- Carries two rollers on which the rear of a lifting deck rests, and joins the arms that push them up.
- Datum: middle of the lift, the same on both sides.
- Arms: 8 mm plate, up to 8.7 mm thick with its paint, from 151 to 159 mm. The 10 mm hole is countersunk to 13.4 mm on the outer face, 1.7 mm deep, so it grips up to 157.3 mm. The arms must not turn or shift on the part.
- Next comes a 1 mm shim, then a 10 x 26 x 8 mm ball bearing from 160 to 168 mm. The roller on it bears on the deck at about 167.5 mm.
- Slotted keepers at 130 to 138 mm, with 17 mm slots, stop the deck from lifting off. The part slides 112 mm along them.
- Load: 130 N per roller with the tote centred; allow double.
- The roller is closed at its outer end. Its end wall begins at 172 mm, and the part must stay clear of it.
- Nothing may reach beyond 175 mm.
- Number a year: 1,500.

The middle stays at the bar's 16 mm, which runs in the keepers' slots with 0.5 mm of play on each side. The ends are turned down to 10 mm for arm and bearing, so the step at 151 mm stops the arm.

The arm's seat is 0.025 mm oversize, for a light press fit that holds without a screw. Past it the shaft drops to a plain 10 mm, so the bearing slides on by hand.

A groove at 168.7 mm takes the circlip that keeps the bearing on. The thickest arm, the shim and the bearing take 17.7 mm from the step; a groove at 168 mm would leave them only 17 mm, and the circlip couldn't go in. On an 8 mm arm the bearing can shift outward by 0.8 mm, with the circlip's own play, which does no harm under a flat deck. The end lies at 170.7 mm, which leaves 0.9 mm of shaft beyond the 1.1 mm groove and 1.3 mm to the roller's end wall.

Twice the load, 260 N, acts up to 11 mm outside the arm's grip, which ends at the countersink. That is 2.86 N m over 98 mm³, or 29 MPa. Tempered bar is used as bought, with no later heat treatment to bend it.

The part in build123d (millimetres):

```python
"""Roller shaft."""

import math
from build123d import *

ARM_T = 8
PAINT_ROOM = 0.7  # the arm's plate is up to 8.7 thick with its paint
ARM_GAP = 1.5
OUTER_Y = 170
MIDDLE_Y = OUTER_Y - ARM_T - ARM_GAP
INNER_Y = MIDDLE_Y - ARM_T - ARM_GAP
SEAT_D = 10
SHAFT_D = 16
PIN_END = 2  # from the groove's start to the shaft's end, which stays clear of the roller's wall
LIGHT_PRESS = 0.025
ROLLER_Y = INNER_Y + ARM_T + 1


def broken(points):
    """A closed outline in which a point's third number is a chamfer."""
    out = []
    for before, point, after in zip([points[-1], *points], points, [*points[1:], points[0]]):
        if len(point) == 2:
            out.append(point)
            continue
        for other in (before, after):
            share = point[2] / math.dist(point[:2], other[:2])
            out.append((point[0] + share * (other[0] - point[0]), point[1] + share * (other[1] - point[1])))
    return out


def outline(points, plane=Plane.XY):
    """A polygon in which a point's third number is a corner radius."""
    with BuildSketch(plane) as sketch:
        with BuildLine():
            Polyline([p[:2] for p in points], close=True)
        make_face()
        for point in points:
            if len(point) == 3:
                fillet(sketch.vertices().sort_by_distance((*point[:2], 0))[0], point[2])
    return sketch.sketch


def turned(section):
    """A body of revolution about z, from its half section (r, z, chamfer)."""
    with BuildPart() as body:
        revolve(outline(broken(section), Plane.XZ), Axis.Z)
    return body.part


SIZE_6000 = (10, 26, 8)
CLIP_10 = (9.6, 1, 1.8, 3.3)


def groove(low, high, d):
    return turned([(d / 2, low), (d / 2 + 2, low), (d / 2 + 2, high), (d / 2, high)])


SLIDER_Y = INNER_Y + ARM_T


def both_ends(end):
    return [(p[0], -p[1], *p[2:]) for p in end[::-1]] + end


ROLLER_CLIP_Y = ROLLER_Y + SIZE_6000[2] + PAINT_ROOM
ROLLER_GROOVE = (ROLLER_CLIP_Y, ROLLER_CLIP_Y + CLIP_10[1] + 0.1, CLIP_10[0])
ROLLER_SHAFT_SECTION = both_ends([(SHAFT_D / 2, INNER_Y, 0.5), ((SEAT_D + LIGHT_PRESS) / 2, INNER_Y), ((SEAT_D + LIGHT_PRESS) / 2, SLIDER_Y), (SEAT_D / 2, SLIDER_Y + 0.5), (SEAT_D / 2, ROLLER_CLIP_Y + PIN_END, 0.5), (0, ROLLER_CLIP_Y + PIN_END)])

with BuildPart() as shaft:
    add(turned(ROLLER_SHAFT_SECTION))
    with Locations(Location(), Rot(180, 0, 0)):
        add(groove(*ROLLER_GROOVE), mode=Mode.SUBTRACT)

result = shaft.part
```
